- Backs the deck-side steering bushing of a skateboard truck and keeps the bushing's end from spreading.
- Datum: the flat aluminium boss it sits on, 23 mm across, square to a 9.53 mm kingpin through its centre.
- Bushing: polyurethane, 24 mm across at this end, with a 2 mm rounded edge. Its end face must lie 1.2 mm above the boss.
- The truck's moving ring tilts 30° each way and comes down to about 6 mm above the boss. It must not touch.
- Load: the bushing's squeeze, heavier on one side as the ring tilts under 35 Nm, which two bushings share.
- Wet, gritty, outdoors.
- 40,000 a year.

A flat washer would back the bushing but let its edge creep outward under load, so this one has a turned-up rim. At 40,000 a year a blanking and drawing tool pays. I use DC01 steel strip, 1.2 mm thick to match the space under the bushing, and zinc plate it against rain.

The rim is 24.2 mm across inside, leaving 0.1 mm all round the bushing. Its inside bend is 2 mm, the same as the bushing's rounded edge, so the rubber is supported across the whole end instead of on a corner.

The rim ends where the bend turns square, 3.2 mm above the boss. That stays nearly 3 mm below the tilting ring and needs no straight wall. The outside comes to 26.6 mm, and the 9.9 mm hole slips over the kingpin.

CAD program (FreeCAD, mm):

```python
"""Large cup washer."""

import math

import FreeCAD as App
import Part
from FreeCAD import Vector

CUP_T = 1.21
CUP_R = 2
CUP_BORE = 9.9
LARGE_CUP_D = 20.2

flat_r = LARGE_CUP_D / 2
outer_r = CUP_R + CUP_T
height = CUP_T + CUP_R
c45 = math.sqrt(0.5)

# Half section, with both bends centred on (flat_r, height)
p1 = Vector(CUP_BORE / 2, 0, 0)
p2 = Vector(flat_r, 0, 0)
p3 = Vector(flat_r + outer_r, 0, height)
p4 = Vector(flat_r + CUP_R, 0, height)
p5 = Vector(flat_r, 0, CUP_T)
p6 = Vector(CUP_BORE / 2, 0, CUP_T)

outer_mid = Vector(flat_r + outer_r * c45, 0, height - outer_r * c45)
inner_mid = Vector(flat_r + CUP_R * c45, 0, height - CUP_R * c45)

section = Part.Wire([
    Part.LineSegment(p1, p2).toShape(),
    Part.Arc(p2, outer_mid, p3).toShape(),
    Part.LineSegment(p3, p4).toShape(),
    Part.Arc(p4, inner_mid, p5).toShape(),
    Part.LineSegment(p5, p6).toShape(),
    Part.LineSegment(p6, p1).toShape(),
])
washer = Part.Face(section).revolve(Vector(0, 0, 0), Vector(0, 0, 1), 360)

result = washer
Part.show(result)
```
